Behind a robot's elbow housing, a belt drives the forearm's roll shaft. One part must carry the belt motor and the shaft's rear bearing, and close the housing. Positions (y, z) are from the shaft axis, y toward the motor.

- Housing's rear face: y −62 to 91, z −65 to 77. M5 threads at y −10 and 40, z −54 and 66; 5 mm dowels at (15, −54) and (15, 66).
- A rear cap's M4 screws pass through at y −54 and 83, z −57 and 69.
- Bearing 30 × 42 × 7, starting at the housing face. Its outer ring must slide endways.
- Motor: 50 mm pilot, four M5 on a 70 mm circle, in front; 51.9 mm from the shaft, ±1.5 for belt tension.
- Two M20 × 1.5 cable sockets at (−38, ±17).
- A 41 mm pulley hub starts 9.5 mm behind the housing face.
- Net belt pull: 125 N.
- 300 a year.

The pulley hub caps the thickness at 9.5 mm, and 9 mm uses nearly all of it. The bearing seat is 7.5 mm deep, which gives the 7 mm ring 0.5 mm of float, and leaves a 1.5 mm lip round a 38 mm shaft hole. The seat is 42.02 mm wide, so the ring slides.

The shaft lines up with its front support only if the seat lies true to the dowels, and the motor's slots must point at the seat. 6061-T6 plate is therefore milled with all of them, and the outline, in one set-up.

The lower dowel has a round hole. The upper one has a slot, 5.02 mm wide with 2 mm of travel, that points at the lower: it fixes the angle without fighting over the pitch. The motor's pilot and screws sit in slots with 3 mm of travel along the line of centres. About 4 mm of metal remains between pilot slot and bearing seat. It carries the sum of the belt's two runs, about 1.5 times the net 125 N, or 190 N. Even taken as a straight bar 4 mm thick, 9 mm high and 30 mm long, loose at its ends, it sees about 60 MPa, a quarter of the alloy's yield strength, so it is enough.

The part in CadQuery (millimetres):

```python
"""Roll plate. Its x is the brief's -y and its y the brief's z plus 150, so the shaft axis is at (0, 150). The face on the housing is z = 0, and z runs rearward."""

import math
import cadquery as cq

ELBOW_RISE = 150  # the shaft axis above the program's origin
LEAD = 0.6  # lead-in of seats and spigots
TIGHT = 0.02  # added to the bearing seat's bore, so that the ring slides
FLOAT = 0.5  # end play of a support bearing's sliding ring
SERVO_200 = {"pilot": 50, "pcd": 70, "bolts": 4}
CASE_Z = (84, 228)
CASE_Y = (-64, 92)
CAP_SCREWS = [(y, z) for y in (-54, 83) for z in (93, 219)]
BELT_PITCH = 3
SMALL_TEETH = 32
LARGE_TEETH = 48
ROLL_BELT_TEETH = 75
ROLL_PLATE_T = 9
ROLL_PLATE_SCREWS, ROLL_PLATE_DOWELS = [(y, z) for y in (-10, 40) for z in (96, 216)], [(15, 96), (15, 216)]
LEAD_HOLES, LEAD_HOLE_D = {"Wrist socket": (-38, 133), "Wrist signal socket": (-38, 167)}, 20
DOWELS = {"Roll plate dowel": (5, 16, 9)}
DOWEL_SLOT, SLOT_SLIP = 2, 0.02  # the roll plate's upper dowel stands in a slot that points at the lower one: its travel and side play
CLEAR = {3: 3.4, 4: 4.5, 5: 5.5, 6: 6.6, 8: 9, 10: 11, 12: 13.5}


def ring(pcd, count, start=0):
    return [(pcd / 2 * math.cos(a), pcd / 2 * math.sin(a)) for a in (math.radians(start + 360 * k / count) for k in range(count))]


def belt_centres(teeth):
    """The distance of the two pulleys under a belt of so many teeth."""
    free, step = BELT_PITCH * (teeth - (SMALL_TEETH + LARGE_TEETH) / 2), (LARGE_TEETH - SMALL_TEETH) * BELT_PITCH / (2 * math.pi)
    return (free + math.sqrt(free ** 2 - 8 * step ** 2)) / 4


ROLL_MOTOR_Y = belt_centres(ROLL_BELT_TEETH)


def motor_bolts(motor):
    return ring(motor["pcd"], motor["bolts"], 45)


def on_panel(y, z):
    return -y, z


def case_outline():
    x0, x1 = -CASE_Y[1] + 1, -CASE_Y[0] - 2
    y0, y1 = CASE_Z[0] + 1, CASE_Z[1] - 1
    return cq.Workplane("XY").moveTo((x0 + x1) / 2, (y0 + y1) / 2).rect(x1 - x0, y1 - y0)


ROLL_BEARING = (30, 42, 7)
TENSION = 3  # travel of a belt motor


def bearing_bore():
    """The bearing seat with its lead-in, and the shaft hole behind it."""
    seat_r, seat_depth = (ROLL_BEARING[1] + TIGHT) / 2, ROLL_BEARING[2] + FLOAT
    shaft_r = (ROLL_BEARING[1] - 4) / 2
    return (
        cq.Workplane("XZ", origin=(0, ELBOW_RISE, 0))
        .polyline([
            (0, 0), (seat_r + LEAD, 0), (seat_r, LEAD), (seat_r, seat_depth),
            (shaft_r, seat_depth), (shaft_r, ROLL_PLATE_T), (0, ROLL_PLATE_T),
        ])
        .close()
        .revolve(360, (0, 0, 0), (0, 1, 0))
    )


pilot_d = SERVO_200["pilot"] + 0.2
dowel_d = DOWELS["Roll plate dowel"][0]
dowel_slot_d = dowel_d + SLOT_SLIP

part = case_outline().extrude(ROLL_PLATE_T).edges("|Z").fillet(8)

# motor pilot and bolt slots
part = (
    part.pushPoints([(-ROLL_MOTOR_Y, ELBOW_RISE)])
    .slot2D(TENSION + pilot_d, pilot_d)
    .cutBlind(ROLL_PLATE_T)
    .pushPoints([(x - ROLL_MOTOR_Y, y + ELBOW_RISE) for x, y in motor_bolts(SERVO_200)])
    .slot2D(TENSION + CLEAR[5], CLEAR[5])
    .cutBlind(ROLL_PLATE_T)
)

# dowel slot
part = (
    part.pushPoints([on_panel(*ROLL_PLATE_DOWELS[1])])
    .slot2D(DOWEL_SLOT + dowel_slot_d, dowel_slot_d, 90)
    .cutBlind(ROLL_PLATE_T)
)

# bearing seat and shaft hole
part = part.cut(bearing_bore())

# socket threads, dowel hole, screw holes, cap screw holes
for points, d in [
    (LEAD_HOLES.values(), LEAD_HOLE_D),
    (ROLL_PLATE_DOWELS[:1], dowel_d),
    (ROLL_PLATE_SCREWS, CLEAR[5]),
    (CAP_SCREWS, CLEAR[4]),
]:
    part = part.pushPoints([on_panel(*p) for p in points]).circle(d / 2).cutBlind(ROLL_PLATE_T)

result = part
```
